This is the moving rear part of a small aircraft's upright fin.

Datum: the hinge axis, at the top of the lower bearing; heights upward, x rearward.

- Below: a hexagon bar, 3 mm across flats, stands up 29 mm on the hinge axis and turns the part. The bearing's end face is at height 0; it is glued to the bar and turns with it.
- Above: the fin's opening ends at height 80.5. A 2.3 mm hole on the axis there takes a 2 mm steel pin, 12 long.
- Ahead: the fin's opening begins at x −4.9 at the bottom and −3.8 at the top.
- The fin is 8.7 mm thick at the bottom and 6.7 mm at the top, and its outline ends at x 36.5 and 32.4. The part should continue it. Only a fillet at the fin's foot, 12.4 mm thick at height 0 and gone by height 8, ends ahead of the part.
- Motion: 25° each way.
- Air load at 30 m/s: about 0.01 N m about the hinge.
- Sun and landings on grass. 100 a year.

The outline is given by the fin, so my choices are how it is built and held. I print it in PA12 powder and paint it. The part tapers in every direction, and printing forms it with its bar socket in one go.

The nose is a half round about the hinge axis, with half the local thickness as its radius. It therefore keeps 0.5 mm of gap to the fin at any angle. Behind it the sides run straight to a trailing edge 1.2 mm thick, which survives handling.

The part is 80 mm high, so 0.5 mm remains at the top. A hexagon socket, 3.3 mm across flats and 29.5 mm deep, takes the bar with glue. At the top a 2.1 mm hole, 6 mm deep, holds half of the pin. Powder printing is only good to about 0.2 mm, so with 0.1 mm of play the socket could come out 0.1 mm too tight for the bar. A drill can open the pin's hole but not the hexagon, so the socket has 0.3 mm of play, of which at least 0.1 mm is left. The glue fills it. Until it sets, the part can turn about 12° either way on the bar, and the gap at the round nose doesn't show it. So while it sets, the fin is on, the bar is held at the middle of its travel, and the part is held in line with the fin, with an even gap to it. I leave the part solid: it has about 14 cm³, so it weighs only some 14 g.

CAD program (CadQuery, mm):

```python
"""Rudder. It is drawn in the aircraft's place: the hinge axis is at x 1370, and the brief's height 0 is at z 24."""

import math
import cadquery as cq

rudder_x = 1370
tail_edge = 1.2
fin_plan = [(14, 1202, 1407, 9), (131, 1344, 1401, 6)]
rudder_span = (24, 104)
hex_af = 3
post_span = (-6.5, 53)
hex_play = 0.3  # powder printing may take 0.2 of it


def blend(rows, at):
    """The sizes at that station, on straight lines between the two rows."""
    a, b = rows
    k = (at - a[0]) / (b[0] - a[0])
    return [u + k * (v - u) for u, v in zip(a, b)][1:]


def flap(z, hinge, back, t):
    """A control surface's section: a half round about its hinge, then a wedge."""
    return (
        cq.Workplane("XY", origin=(0, 0, z))
        .moveTo(hinge, -t / 2)
        .threePointArc((hinge - t / 2, 0), (hinge, t / 2))
        .lineTo(back, tail_edge / 2)
        .lineTo(back, -tail_edge / 2)
        .close()
        .val()
    )


root, top = rudder_span
body = cq.Solid.makeLoft([flap(z, rudder_x, *blend(fin_plan, z)[1:]) for z in rudder_span], True)

hex_socket = (
    cq.Workplane(cq.Plane(origin=(rudder_x, 0, root), xDir=(0, 1, 0), normal=(0, 0, 1)))
    .polygon(6, (hex_af + hex_play) / math.cos(math.pi / 6))
    .extrude(post_span[1] - root + 0.5)
)
top_hole = cq.Workplane("XY", origin=(rudder_x, 0, top)).circle(2.1 / 2).extrude(-6)

result = cq.Workplane(obj=body).cut(hex_socket).cut(top_hole)
```
